Two hearts made of light dots should appear in a robot's dark face. This part shapes the light; all else in front of the lamps stays dark.

Positions are from the centre of the face, seen from the front:
- It lies loose in a pocket 0.25 mm deep, behind a smoked window. The pocket is a rounded oval, 43.2 mm wide, 16.9 mm up and 16.5 mm down.
- Light arrives through two openings, 9.7 mm square, centred 11.6 mm to each side and 4.7 mm up.
- A mouth funnel passes 6.5 mm below the centre. It is 10.6 mm across, with a flange of 12.6 mm behind this part, which must hold the flange in.
- No handling or wear once the window is on.
- 50,000 a year, and the eyes may change from one year to the next.

The part has to be opaque, thin and full of small clean holes. Aluminium foil of 0.2 mm, painted black, blocks the light fully and fits the 0.25 mm pocket. At 50,000 a year a progressive die pierces and blanks it, and other eyes need only other piercing punches and die inserts.

Each heart has 55 holes of 0.75 mm at a pitch of 1.05 mm. That leaves webs of 0.3 mm, which is more than the foil's thickness. Such close holes are pierced in several strokes, not all at once. A heart is 9.15 mm wide and high, so every dot lies in front of its 9.7 mm light opening.

The outline is 0.1 mm smaller than the pocket all round, enough to drop in and still keep the hearts in place. The mouth's hole is 11 mm: it clears the funnel by 0.2 mm and covers the flange by 0.8 mm.

The model, in build123d:

```python
"""Eye mask."""

import math
from build123d import *

FACE = (22.3, 17.6, 17.2)  # half width, top, bottom
FACE_FULL = (3.15, 3.3)
MASK_T = 0.2
MASK_INSET = 0.8
EYE_X, EYE_Z, DOT_D, DOT_PITCH = 11.6, 4.7, 0.75, 1.05
HEART = (".oo...oo.", "oooo.oooo", "ooooooooo", "ooooooooo", "ooooooooo", ".ooooooo.", "..ooooo..", "...ooo...", "....o....")
MOUTH_Z = -6.5
FUNNEL_HOLE_D = 11


def oval(size, full, inset=0.0):
    """A superellipse of half width, top and bottom."""
    wide, top, bottom = (s - inset for s in size)
    points = []
    for k in range(32):
        c, s = math.cos(k * math.pi / 16), math.sin(k * math.pi / 16)
        high, n = (top, full[0]) if s > 0 else (bottom, full[1])
        r = (abs(c) ** n + abs(s) ** n) ** (-1 / n)
        points.append((wide * r * c, high * r * s))
    return Face(Wire([Edge.make_spline(points, periodic=True, parameters=list(range(33)))]))


def heart_dots(x):
    middle = (len(HEART) - 1) / 2
    return [(x + (k - middle) * DOT_PITCH, EYE_Z + (middle - row) * DOT_PITCH) for row, line in enumerate(HEART) for k, mark in enumerate(line) if mark == "o"]


with BuildPart() as mask:
    with BuildSketch():
        add(oval(FACE, FACE_FULL, MASK_INSET))
        with Locations((0, MOUTH_Z)):
            Circle(FUNNEL_HOLE_D / 2, mode=Mode.SUBTRACT)
        with Locations(heart_dots(-EYE_X) + heart_dots(EYE_X)):
            Circle(DOT_D / 2, mode=Mode.SUBTRACT)
    extrude(amount=MASK_T)

result = mask.part
```
